A push-on toy wheel needs an adapter to its steel drive shaft, 60,000 a year, that stays on the shaft for good while the child takes the wheel off and puts it on again with less than 40 N. From the plane where the wheel's hub stops, the socket runs outward for 10 mm, is 5.4 mm square and has one thin rib in each wall, 5 mm apart across the socket; the hub is 8 mm square outside at that plane. The shaft is 3 mm across, ends 0.8 mm short of that plane, has two flats 2.4 mm apart over its last 4.5 mm and a knurl over the 4 mm before them, and comes out of a gearbox whose wall is 10.5 mm behind the plane; the load is 0.055 N m and 5.8 N on the wheel, 4 mm outside the plane.

Two fits with different duties meet here: one permanent, one for a child's hand. On the shaft's side a round bore of 2.98 mm takes the knurl, and flats 2.43 mm apart take the torque. The shaft stops on the bore's floor, which sets the wheel's distance from the car.

On the wheel's side stands a hollow square stud, 5.06 mm across and 6 mm long, so it is 0.06 mm tight on the four ribs only. I estimate about 27 N on or off. Bending at its root is 5.8 × 4 / 16.4 = 1.4 MPa.

Acetal is tough and slides well, which suits a fit that is used again and again. A flange 9 mm across and 1.2 mm thick stops the hub. Behind it a 7 mm barrel runs to 1 mm from the gearbox, so it never rubs there. The mould parts at the flange, and one core pin forms the bore with its flats.

The part in build123d (millimetres):

```python
"""Wheel connector. Pressed on the shaft's outer knurl until the shaft's end meets the floor of its bore; the flats slide in and carry the torque.
Measured from the flange that the wheel stops on."""

import math
from functools import cache
from build123d import *

SOCKET = 6.9  # between the ribs in the sockets of the toy's building blocks; the wheel's is WHEEL_SOCKET
GRIP = 0.08  # interference of the blocks' studs on those ribs, whose mould steel is tuned by trial to within 0.03; the wheel's is WHEEL_GRIP
STUD = SOCKET + GRIP  # at the root of a block's stud; this part's stud is sized in wheel_stud()
STUD_H = 5
STUD_BORE = 4.2
EDGE_R = 0.5
LEAD_IN = 0.4
DRAFT = 0.6  # degrees, where a call gives no other; this part's stud has none
WALL_DRAFT = 1
TRAY_W = 80
KNURL_GRIP = 0.02
SHAFT_D = 3
SHAFT_OUT = 9.7
SHAFT_FLATS = 2.4
SHAFT_FLAT_L = 4.5
TRACK = 109
WHEEL_BACK = -4
WHEEL_SOCKET = 5
WHEEL_GRIP = 0.06
WHEEL_STUD_L, WHEEL_STUD_BORE, WHEEL_STUD_R = 6, 3.5, 0.9
CONNECTOR_D, CONNECTOR_GAP, CONNECTOR_FLANGE_D, CONNECTOR_FLANGE_T = 7, 1, 9, 1.2
HUB_X = TRACK / 2 + WHEEL_BACK
ON = (Align.CENTER, Align.CENTER, Align.MIN)
UNDER = (Align.CENTER, Align.CENTER, Align.MAX)


def level(z, way=1):
    """A horizontal plane at height z that faces up (1) or down (-1)."""
    return Plane((0, 0, z), x_dir=(1, 0, 0), z_dir=(0, 0, way))


def slab(x0, x1, y0, y1, z0, z1, draft=DRAFT):
    """A drafted rectangular block or pocket that has its full size at z0."""
    way = 1 if z1 > z0 else -1
    with BuildPart() as block:
        with BuildSketch(level(z0, way)):
            with Locations(((x0 + x1) / 2, way * (y0 + y1) / 2)):
                Rectangle(abs(x1 - x0), abs(y1 - y0))
        extrude(amount=abs(z1 - z0), taper=draft)
    return block.part


def square_boss(size, corner, z0, z1, draft=DRAFT):
    """A drafted square boss or core pin with round corners, on the z axis, that has its full size at z0."""
    with BuildPart() as pin:
        add(slab(-size / 2, size / 2, -size / 2, size / 2, z0, z1, draft))
        fillet(pin.edges().group_by(Axis.Z)[1], corner)
    return pin.part


def boss(x, y, d, z0, z1, draft=DRAFT):
    """A drafted round boss or core pin that has its full diameter at z0."""
    way = 1 if z1 > z0 else -1
    with BuildPart() as pin:
        with Locations(Location((x, y, z0), (0 if way > 0 else 180, 0, 0))):
            Cone(d / 2, d / 2 - abs(z1 - z0) * math.tan(math.radians(draft)), abs(z1 - z0), align=ON)
    return pin.part


def mouth(d, way=1):
    """The lead-in of a round hole whose mouth lies on z = 0 and which runs up (1) or down (-1)."""
    return boss(0, 0, d + 2 * LEAD_IN, 0, way * 2 * LEAD_IN, 45)


@cache
def stud(size=STUD, height=STUD_H, bore=STUD_BORE, corner=0.6, draft=DRAFT):
    """A hollow square stud on z = 0."""
    with BuildPart() as peg:
        with BuildSketch():
            RectangleRounded(size, size, corner)
        extrude(amount=height, taper=draft)
        chamfer(peg.edges().group_by(Axis.Z)[-1], LEAD_IN)
        add(square_boss(bore, EDGE_R, height, 0, WALL_DRAFT), mode=Mode.SUBTRACT)
    return peg.part


def wheel_stud():
    return stud(WHEEL_SOCKET + WHEEL_GRIP, WHEEL_STUD_L, WHEEL_STUD_BORE, WHEEL_STUD_R, 0)


shaft_end, nose = TRAY_W / 2 + SHAFT_OUT - HUB_X, TRAY_W / 2 + CONNECTOR_GAP - HUB_X
step = shaft_end - SHAFT_FLAT_L + LEAD_IN  # where the bore's flats begin
with BuildPart() as connector:
    Cylinder(CONNECTOR_FLANGE_D / 2, CONNECTOR_FLANGE_T, align=UNDER)
    add([boss(0, 0, CONNECTOR_D, -CONNECTOR_FLANGE_T, nose, WALL_DRAFT), wheel_stud()])
    fillet(connector.edges().filter_by(GeomType.CIRCLE).filter_by_position(Axis.Z, -CONNECTOR_FLANGE_T, -CONNECTOR_FLANGE_T).sort_by(SortBy.RADIUS)[0], EDGE_R)
    with BuildSketch(level(shaft_end, -1)):
        Circle((SHAFT_D - KNURL_GRIP) / 2)
        Rectangle(SHAFT_FLATS + 0.03, 2 * SHAFT_D, mode=Mode.INTERSECT)
    extrude(amount=shaft_end - nose, mode=Mode.SUBTRACT)
    with Locations((0, 0, nose)):
        Cylinder((SHAFT_D - KNURL_GRIP) / 2, step - nose, align=ON, mode=Mode.SUBTRACT)
    add([Pos(0, 0, nose) * mouth(SHAFT_D), boss(0, 0, SHAFT_D - KNURL_GRIP, step, step + LEAD_IN, 45)], mode=Mode.SUBTRACT)

result = connector.part
```
